- Three of these carry a lamp's metal shade, about 0.25 kg, up from a ring at the socket to a hoop at the shade's open top.
- Datum: the ring's top face, on the lamp's axis.
- The ring has three lugs, 7 mm wide, reaching 25 mm from the axis. The ring's round part is 30 mm across.
- The hoop is 3 mm steel wire on a 31 mm radius, its centre 102.5 mm above the datum. The shade's edge is rolled over the hoop's top, inner side and underside, so only the outer side is free for a joint.
- Nothing may stand above the hoop, where the shade's sheet lies.
- A hot 40 W bulb, 32 mm across, stands on the axis; keep at least 10 mm from it.
- Sideways push on the shade: up to about 10 N, beyond which the lamp tips in any pose.
- 9,000 a year.

A thin carrier throws little shadow, so I use 3 mm mild steel wire, the same size as the hoop. Equal wires also resistance-weld evenly.

Two bends do the job. The foot lies flat on the lug from 15.5 mm out, giving 9.5 mm of contact to weld. The wire then turns up at 35.2 mm from the axis, which leaves 17.7 mm of air beside the bulb. At the top it turns level and runs 8 mm straight along the hoop's outer side, touching it at mid-length. The two wires lie at one height there, so nothing stands above the hoop.

Both bends have a 5 mm radius on the centre line, so one bending tool serves.

Under a 10 N push, three spokes held at both ends share the load. Each sees about 3.3 N x 50 mm = 165 N mm, which on a section modulus of 2.65 mm³ is 62 MPa. Mild steel has plenty in hand.

The model, in CadQuery:

```python
"""Spoke. The origin is on the lamp's axis, level with the centre line of the foot: 1.5 mm above the ring's top face."""

import cadquery as cq
from math import atan2, cos, degrees, hypot, radians, sin

FOOT_H = 12.5
PAD_T = 1
SHELL_H = 14
POST_H = 80
RECESS_H = 4
EXPOSED = 174
OUTER_L = 313
PLUG_FLANGE = 2.5
COLLAR_H = 25
LAP = 15
KNUCKLE_H = 20
HEAD_H = 22
HUB_H = 21
SEAM = 0.5
FACE_IN = 0.5
SEAT_T = 2
DISH_T = 5
DISH_FLOOR = 3.5
SLEEVE_L = 29
SHADE_H = 109
SHADE_RISE = 25
SHADE_T = 0.5
HOOP_R = 31
CARRIER_T = 2
WIRE_D = 3
WIRE_R = 5
SPOKE_FROM = 15.5
SPOKE_LAP = 8
Z_SHELL = PAD_T + FOOT_H
Z_POST = Z_SHELL + SHELL_H
Z_PLUG = Z_POST + POST_H - RECESS_H
Z_MOUTH = Z_PLUG + PLUG_FLANGE + OUTER_L
Z_COLLAR = Z_MOUTH - LAP
Z_SEAT = Z_COLLAR + COLLAR_H + EXPOSED
Z_KNUCKLE = Z_SEAT + SEAT_T - FACE_IN
Z_HEAD = Z_KNUCKLE + KNUCKLE_H + SEAM
Z_UPPER = Z_HEAD + HEAD_H / 2
Z_DISH = Z_UPPER + HUB_H / 2
Z_SLEEVE = Z_DISH + DISH_FLOOR
Z_CARRIER = Z_SLEEVE + SLEEVE_L
Z_SHADE = Z_DISH + DISH_T + SHADE_RISE
SPOKE_Z = Z_CARRIER + CARRIER_T + WIRE_D / 2
Z_HOOP = Z_SHADE + SHADE_H - SHADE_T - WIRE_D / 2
SPOKE_R, SPOKE_H = hypot(HOOP_R + WIRE_D, WIRE_R + SPOKE_LAP / 2), Z_HOOP - SPOKE_Z
LAP_ANGLE = 90 + degrees(atan2(WIRE_R + SPOKE_LAP / 2, HOOP_R + WIRE_D))


def heading(angle):
    return cq.Vector(cos(radians(angle)), sin(radians(angle)), 0)


top = cq.Vector(SPOKE_R, 0, SPOKE_H)
up = cq.Vector(0, 0, 1)

# Ends of the straight runs, with a bend of WIRE_R between them
start = cq.Vector(SPOKE_FROM, 0, 0)
bend_1_in = cq.Vector(SPOKE_R - WIRE_R, 0, 0)
bend_1_out = cq.Vector(SPOKE_R, 0, WIRE_R)
bend_2_in = top - up * WIRE_R
bend_2_out = top + heading(LAP_ANGLE) * WIRE_R
end = top + heading(LAP_ANGLE) * (WIRE_R + SPOKE_LAP)

path = cq.Wire.assembleEdges(
    [
        cq.Edge.makeLine(start, bend_1_in),
        cq.Edge.makeTangentArc(bend_1_in, cq.Vector(1, 0, 0), bend_1_out),
        cq.Edge.makeLine(bend_1_out, bend_2_in),
        cq.Edge.makeTangentArc(bend_2_in, up, bend_2_out),
        cq.Edge.makeLine(bend_2_out, end),
    ]
)

spoke = cq.Workplane("YZ", origin=(SPOKE_FROM, 0, 0)).circle(WIRE_D / 2).sweep(path)

result = spoke
```
